- A flexible toothed cup that turns 100 times slower than an oval wave generator inside it.
- Datum: outer face of its closed end, z = 0, z toward the open end.
- Shaft: end face Ø26.5 at z = 0; six M4 on a 19.5 circle from 0°; three tight 3 mm dowels from 90°. A Ø12.48 spigot centres both parts; a clamp ring presses from inside.
- Fixed ring: 202 teeth, module 0.2165, tips on Ø43.52, z = 25 to 31.5. Tooth form: tip arc R0.3, flank 12°, height 0.35. It must slide over the round cup.
- Wave generator: Ø42 before it is sprung, same stations, ±0.2 on the radius.
- Throat Ø45 from z = 20 to 25.
- 30 N m peak; 6,000 flexings a minute for 20,000 hours, in grease.
- 500 a year.

Two hundred teeth against 202 give the ratio. Endless flexing asks for tough steel and thin sections: 42CrMo4, bored from heat-treated bar while the wall is thick, then thinned on a plug.

- The wall is 0.3. At 30 N m its shear is 30,000 / (2π x 21.15² x 0.3) = 36 N/mm².
- The rim under the tooth roots is 0.4, and flexing by 0.2 bends it to about 55 N/mm² before the notch effect.
- The diaphragm is 0.35, with rounded corners at boss and wall.
- The tips lie on Ø43.50, so the ring slides over the round cup. The wave then meshes the teeth 0.19 deep.
- Teeth are pot-broached over the last 10 mm. Their roots stand 0.1 above the wall, so the broach clears it. Tumbling takes burrs out of the roots.
- The boss is 2 mm thick. Its dowel holes are reamed to 2.99 and hold a true position of 0.02 mm.

CAD program (CadQuery, mm):

```python
"""Flexspline. Round, as it is cut. The wave generator lifts its wall by 0.2, and springs its teeth into the ring's at both ends of the long axis.
In the gearhead the cup is oval"""

import cadquery as cq
from math import cos, pi, radians, sin

EDGE, FINE_EDGE = 0.3, 0.15  # broken edges; the finer one at seams and on thin rims
LEAD_IN = 0.5  # chamfer on what is pushed together
PRESS = 0.01  # interference of a dowel
CLEARANCE = {3: 3.4, 4: 4.5, 5: 5.5}
DOWEL_D = 2
PIN_D = 3
REAMED = {DOWEL_D: DOWEL_D, PIN_D: PIN_D - PRESS}  # size: seat; the cup's dowels are the 3 mm ones, and their seats are reamed under size
FLANK_ANGLE, FLANK_R, ADDENDUM, DEDENDUM = 12, 0.3, 0.1, 0.25
FLEX_TEETH = (200, 43.5, 0.33, 1)  # count, tip_d, thickness on the pitch line, way; they point outward (1) or inward (-1)
CUP_BORE, CUP_L, CUP_WALL, DIAPHRAGM_T, CUP_CORNER_R = 42, 31.5, 0.3, 0.35, 1
TEETH_L, TEETH_RUNOUT = 10, 1.5
BOSS_D, BOSS_T, BOSS_BORE, BOSS_R = 26.5, 2, 12.5, 1
CUP_SCREW = 4
CUP_SCREWS = (19.5, 6, 0)  # circle, count, first_angle
CUP_DOWELS = (CUP_SCREWS[0], 3, 90)  # tight in both shaft and boss; they bear the peak torque without the screws' friction


def polar(radius, angle):
    return radius * cos(radians(angle)), radius * sin(radians(angle))


def circle_of(pattern):
    """The centres of a pattern of holes."""
    circle, count, first = pattern
    return [polar(circle / 2, first + 360 * k / count) for k in range(count)]


def half_section(*corners):
    """Half of a turned section. A corner is (diameter, z), or (diameter, z, chamfer or fillet, size)."""
    points = [(d / 2, z) for d, z, *_ in corners]
    section = cq.Sketch().polygon(points + points[:1])
    for d, z, finish, size in sorted((corner for corner in corners if len(corner) == 4), key=lambda corner: corner[3]):
        section = section.reset().vertices(cq.selectors.NearestToPointSelector((d / 2, z, 0)))
        section = finish(section, size)
    return section.reset()


def toothed_outline(teeth):
    """A spline's outline, which reaches a little past the turned tips. The cup has a tooth, and the ring a gap, at each end of the y axis."""
    count, tip_d, thickness, way = teeth
    pitch_r, slope = tip_d / 2 - way * ADDENDUM, radians(FLANK_ANGLE)
    pitch = 2 * pi * pitch_r / count
    root_r = ((pitch - thickness) / 2 * cos(slope) - DEDENDUM * sin(slope)) / (1 - sin(slope))
    flank = [(pitch / 2 - root_r * cos(slope), root_r * (1 - sin(slope)) - DEDENDUM)]
    flank += [(thickness / 2 + FLANK_R * (cos(a) - cos(slope)), FLANK_R * (sin(a) - sin(slope))) for a in (slope, pi / 6, pi / 4)]

    def point(tooth, across, height):
        return cq.Vector(*polar(pitch_r + way * height, 90 + 360 / count * (tooth + (1 - way) / 4 + across / pitch)))

    edges = []
    for k in range(count):
        rise = [point(k, -across, height) for across, height in flank]
        fall = [point(k, across, height) for across, height in flank[::-1]]
        root = [fall[-1], point(k, pitch / 2, -DEDENDUM), point(k + 1, -flank[0][0], flank[0][1])]
        edges += [cq.Edge.makeLine(*rise[:2]), cq.Edge.makeThreePointArc(*rise[1:]), cq.Edge.makeLine(rise[-1], fall[0]),
                  cq.Edge.makeThreePointArc(*fall[:3]), cq.Edge.makeLine(*fall[2:]), cq.Edge.makeThreePointArc(*root)]
    return cq.Wire.assembleEdges(edges)


def flexspline_section():
    fillet, chamfer = cq.Sketch.fillet, cq.Sketch.chamfer
    tip_d = FLEX_TEETH[1]
    wall_d, back, band = CUP_BORE + 2 * CUP_WALL, BOSS_T - DIAPHRAGM_T, CUP_L - TEETH_L
    return half_section(
        (BOSS_BORE, 0), (BOSS_D, 0), (BOSS_D, back, fillet, BOSS_R), (wall_d, back, fillet, CUP_CORNER_R + CUP_WALL),
        (wall_d, band - TEETH_RUNOUT), (tip_d, band), (tip_d, CUP_L, chamfer, EDGE),
        (CUP_BORE, CUP_L, chamfer, FINE_EDGE), (CUP_BORE, BOSS_T, fillet, CUP_CORNER_R), (BOSS_BORE, BOSS_T, chamfer, LEAD_IN))


screw_holes = cq.Workplane("XY").pushPoints(circle_of(CUP_SCREWS)).circle(CLEARANCE[CUP_SCREW] / 2).extrude(CUP_L)
dowel_holes = cq.Workplane("XY").pushPoints(circle_of(CUP_DOWELS)).circle(REAMED[PIN_D] / 2).extrude(CUP_L)
toothed = cq.Workplane("XY").newObject([toothed_outline(FLEX_TEETH)]).toPending().extrude(CUP_L)

result = (
    cq.Workplane("XZ")
    .placeSketch(flexspline_section())
    .revolve(360, (0, 0, 0), (0, 1, 0))
    .cut(screw_holes)
    .cut(dowel_holes)
    .intersect(toothed)
)
```
